- Function: gathers the torque of three servo motors in a robot's shoulder and passes it to a planetary reducer.
- Three pinions of module 5 with 20 teeth and 20° pressure angle stand 120° apart, each 320 mm from the gear's axis. They are 40 mm wide.
- The reducer's input shaft is 55 mm in diameter, with a 16 mm wide key that stands 4 mm out of it. The gear must sit on it without play.
- Each motor gives 24 Nm at 2,950 rpm, and 48 Nm at its peak, in both directions.
- The drive starts, stops and reverses all day.
- Closed housing with splash oil.
- 24 gears a year.

The centre distance settles the teeth: 640 / 5 - 20 = 108, which steps down 5.4:1. Since 108 divides by three, all three pinions meet the teeth alike.

Tooth load is small, 48 Nm / 0.05 m = 960 N a pinion at the peak. The key is what needs the 40 mm width. Together the motors give 3 x 48 x 5.4 = 778 Nm, or 28 kN at the shaft's surface, and on 4 x 40 mm of key that is 177 MPa even if the fit carried nothing. The bore is 0.04 mm under size and shrunk on, so reversing cannot work the key loose.

At 15 m/s the flanks have to be accurate and hard. I hob the gear from 16MnCr5, then harden and grind it.

Six holes of 115 mm on a 160 mm radius take out about 20 kg that the motors would otherwise speed up and stop. They leave 45 mm between them and a 46 mm rim under the teeth.

The model, in build123d:

```python
"""Sun gear."""

import math
from functools import cache
from build123d import *

KEY_W = 10
KEY_PROUD = 3
BIG_SHAFT, BIG_KEY_W = 55, 16  # gearbox shafts, DIN 6885
KEY_RISE = {KEY_W: KEY_PROUD, BIG_KEY_W: 4}  # how far each key stands out of its shaft, DIN 6885
KEYWAY_PLAY = 0.08
SHRINK_FIT = 0.04
SUN_GEAR = (5, 108, 0.2)
SUN_T = 40
UP = (0, 0, 1)
ADD = Mode.ADD
CUT = Mode.SUBTRACT
HERE = Location()
SIDES = (-1, 1)


def heading(frame, way):
    return tuple((frame * Pos(*way)).position - frame.position)


def polar(r, angle, centre=(0, 0)):
    return centre[0] + r * math.cos(math.radians(angle)), centre[1] + r * math.sin(math.radians(angle))


def ring_of(r, count, start=0.0):
    return [polar(r, start + 360 * k / count) for k in range(count)]


def both(half):
    return -half, half


def pane(xs, ys, radius=0):
    with BuildSketch() as sketch:
        with Locations((sum(xs) / 2, sum(ys) / 2)):
            Rectangle(abs(xs[1] - xs[0]), abs(ys[1] - ys[0]))
        if radius:
            fillet(sketch.vertices(), radius)
    return sketch.sketch


def discs(d, *centres):
    with BuildSketch() as sketch:
        with Locations(*(centres or [(0, 0)])):
            Circle(d / 2)
    return sketch.sketch


def upright(sketch, z0, z1, mode=ADD, at=HERE):
    """Extrudes a sketch in (x, y) from z0 to z1."""
    extrude(at * Pos(0, 0, min(z0, z1)) * sketch, abs(z1 - z0), dir=heading(at, UP), mode=mode)


def flank(module, teeth, backlash, r0, r1, count):
    """Radius and half the tooth's angle, up an involute flank of 20 degrees."""
    pitch_r, pressure = module * teeth / 2, math.radians(20)
    base_r = pitch_r * math.cos(pressure)
    at_base = (math.pi * module / 2 - backlash) / (2 * pitch_r) + math.tan(pressure) - pressure
    first, last = (math.sqrt(max(r / base_r, 1) ** 2 - 1) for r in (r0, r1))
    rolls = [first + (last - first) * (k / (count - 1)) ** 0.75 for k in range(count)]
    return [(base_r * math.hypot(1, roll), math.degrees(at_base - roll + math.atan(roll))) for roll in rolls]


def root_fillet(module, teeth, backlash, angles):
    """Radius and half the tooth's angle, where the hob's tip radius touches at these angles."""
    pitch_r, tip, depth, rows = module * teeth / 2, 0.2 * module, 1.05 * module, []
    centre = module * (math.pi / 4 + 1.25 * math.tan(math.radians(20))) + tip * math.tan(math.radians(35)) - backlash / 2
    for angle in map(math.radians, angles):
        x, y = depth * math.tan(angle) + tip * math.sin(angle), pitch_r - depth - tip * math.cos(angle)
        rows.append((math.hypot(x, y), math.degrees((centre + depth * math.tan(angle)) / pitch_r - math.atan(x / y))))
    return rows


def gear_outline(module, teeth, backlash):
    """A spur gear with its first tooth on +x."""
    root_r, tip_r, step = module * (teeth / 2 - 1.25), module * (teeth / 2 + 1), 360 / teeth
    *rows, (form_r, _) = root_fillet(module, teeth, backlash, (0, 45, 70) if teeth > 38 else (0, 25, 48, 62, 70))
    rows, edges = rows + flank(module, teeth, backlash, form_r, tip_r, len(rows) + 1), []
    for k in range(teeth):
        for side in SIDES:
            points = [polar(r, k * step + side * half) for r, half in rows]
            edges += [Edge.make_three_point_arc(*points[i:i + 3]) for i in range(0, len(points) - 1, 2)]
        edges.append(Edge.make_three_point_arc(*[polar(tip_r, k * step + side * rows[-1][1]) for side in (-1, 0, 1)]))
        edges.append(Edge.make_three_point_arc(*[polar(root_r, k * step + angle) for angle in (rows[0][1], step / 2, step - rows[0][1])]))
    return Sketch([Face(Wire.combine(edges)[0])])


def keyed(d, width=KEY_W, play=0.0):
    """A shaft with its key on +x, or with play the bore for it."""
    return discs(d) + pane((0, round(d) / 2 + KEY_RISE[round(width)] + play), both(width / 2))


def spur_gear(gear, width, bore, key_w=KEY_W, tight=SHRINK_FIT):
    with BuildPart() as part:
        upright(gear_outline(*gear), 0, width)
        upright(keyed(bore - tight, key_w + KEYWAY_PLAY, 0.3), 0, width, CUT)
    return part.part


@cache
def make_sun_gear():
    with BuildPart() as part:
        add(spur_gear(SUN_GEAR, SUN_T, BIG_SHAFT, BIG_KEY_W))
        upright(discs(115, *ring_of(160, 6, 30)), 0, SUN_T, CUT)
    return part.part


result = make_sun_gear()
```
